A small motor lies in the open neck of a plastic gearbox, and something must keep it pushed home while the car is knocked about. x runs from the hooks' rear faces toward the motor's tail.

- Neck: two flat sides 17.6 mm apart, ending at x 5.5.
- Each side has a hook: a post 1.3 long and 4.8 wide at x 0, with a barb reaching 1.5 mm away from the motor, 1.4 mm above the neck.
- Motor: flats 15.1 mm apart, end at x 18.5, then a 10 mm boss to x 20.8. A turning 2 mm shaft sticks out 1.3 mm further.
- At x 15.8, on one flat, two solder tags stand up 5.9 mm either side of the middle, each with a 1.2 mm wire.
- Hold the 15 g motor with at least 10 N. Fitted by hand, without tools, and removable.
- 200,000 a year.

A stretched band gives a lasting push, needs no tool and takes up the tolerances of motor and case. I mould it in TPU as a U that loops round the motor's tail and hooks on both sides.

It is made 0.8 mm short at the hooks and again at the tail, so it stretches about 4.8%. Two legs of 8.5 x 1 mm at some 30 MPa modulus then pull with 17 x 30 x 0.048 = 24 N, some 160 times the motor's weight. To pass the barb, an eye must go 1.5 mm further back; that takes at most 12 x 3.1 / 1.6 = 23 N on its leg, which fingers can pull.

That is the pull when new. Held stretched, TPU loses a third to a half of it over the months, which leaves 12 to 16 N for the 10 N asked. Made only 0.5 mm short at each place, the strap would pull with 15 N when new and keep 7.5 to 10 N: up to 2.5 N too little.

The legs are 8.5 mm wide, which leaves about 1.5 mm to each solder tag for its wire. At the neck they widen to 11 mm to make up for the eyes. Each eye is 4.2 x 5.4 mm and slips over the 2.8 mm of post and barb. A raised rim brings the thickness to 1.3 mm there, which still fits under the barb.

A 4 mm hole at the tail keeps the band off the turning shaft. The corners are cut across, so that the band runs straight from the motor's edge to the boss.

The model, in FreeCAD:

```python
"""Motor strap. The hooks' rear faces, the brief's x 0, lie at x = 32 (HOOK_X) here; the neck's and the motor's flats face +z and -z."""

import math
import FreeCAD as App
import Part
from FreeCAD import Vector

BOX_FRONT = 25.5
BOX_W = 18.8
NECK_END = 37.5
NECK_W = 17.6
HOOK_X = 32
MOTOR_FLATS = 15.1
MOTOR_L = 25
MOTOR_TAIL = (10, 2.3)
STRAP_T, STRAP_W, STRAP_PAD_W, STRAP_START, STRAP_EYE, STRAP_HOLE = 1, 8.5, 11, 29.3, (4.2, 5.4), 4
STRAP_CORNER, STRAP_BEND, STRAP_RIM = 3, 1.5, (0.8, 0.3)  # it runs straight from the motor's edge to the tail boss; a rim stands round each eye
STRAP_PULL = 0.8  # it is moulded this much short at the hooks and again at the motor's tail: stretched 4.8%, it pulls with about 24 N when new, and keeps at least 12 N
STRAP_END = BOX_FRONT + MOTOR_L + MOTOR_TAIL[1] - STRAP_PULL


def strap_loop(out, reach):
    """What the strap encloses, seen along y, reaching this far each way in y; out is measured from its inner face."""
    start = Vector(STRAP_START, -reach, NECK_W / 2 + out)
    shoulder = Vector(NECK_END + STRAP_T, -reach, NECK_W / 2 + out)
    corner = Vector(STRAP_END + out, -reach, MOTOR_FLATS / 2 + out)
    size = STRAP_CORNER + (2 - math.sqrt(2)) * out
    along = (shoulder - corner).normalize()
    half = [start, shoulder, corner + along * size, corner - Vector(0, 0, size)]
    points = [Vector(p.x, p.y, -p.z) for p in half] + half[::-1]
    loop = Part.Face(Part.makePolygon(points + points[:1])).extrude(Vector(0, 2 * reach, 0))
    bends = [e for e in loop.Edges if abs(e.CenterOfMass.y) < 1e-6 and e.CenterOfMass.x > NECK_END + 2 * STRAP_T]
    return loop.makeFillet(STRAP_BEND + out, bends)


rim_w, rim_h = STRAP_RIM
eye_l, eye_w = STRAP_EYE
eye_x = HOOK_X + STRAP_PULL  # the eye's low side
strap = strap_loop(STRAP_T, STRAP_PAD_W / 2)

rim_top = NECK_W / 2 + STRAP_T + rim_h
rim = Part.makeBox(eye_l + 2 * rim_w, eye_w + 2 * rim_w, 2 * rim_top, Vector(eye_x - rim_w, -eye_w / 2 - rim_w, -rim_top))
rim = rim.makeFillet(rim_w, [e for e in rim.Edges if abs(e.CenterOfMass.z) < 1e-6])
strap = strap.fuse(rim).removeSplitter()
strap = strap.cut(strap_loop(0, STRAP_PAD_W))

half = [(STRAP_START, STRAP_PAD_W / 2), (NECK_END, STRAP_PAD_W / 2), (NECK_END + STRAP_T, STRAP_W / 2), (STRAP_END + STRAP_T, STRAP_W / 2)]
points = [Vector(x, -y, -BOX_W) for x, y in half] + [Vector(x, y, -BOX_W) for x, y in half[::-1]]
outline = Part.Face(Part.makePolygon(points + points[:1])).extrude(Vector(0, 0, 2 * BOX_W))
strap = strap.common(outline)
strap = strap.cut(Part.makeBox(eye_l, eye_w, 2 * BOX_W, Vector(eye_x, -eye_w / 2, -BOX_W)))

# clears the rotor's tail
strap = strap.cut(Part.makeCylinder(STRAP_HOLE / 2, 4 * STRAP_T, Vector(STRAP_END - 2 * STRAP_T, 0, 0), Vector(1, 0, 0)))

result = strap.removeSplitter()
Part.show(result)
```
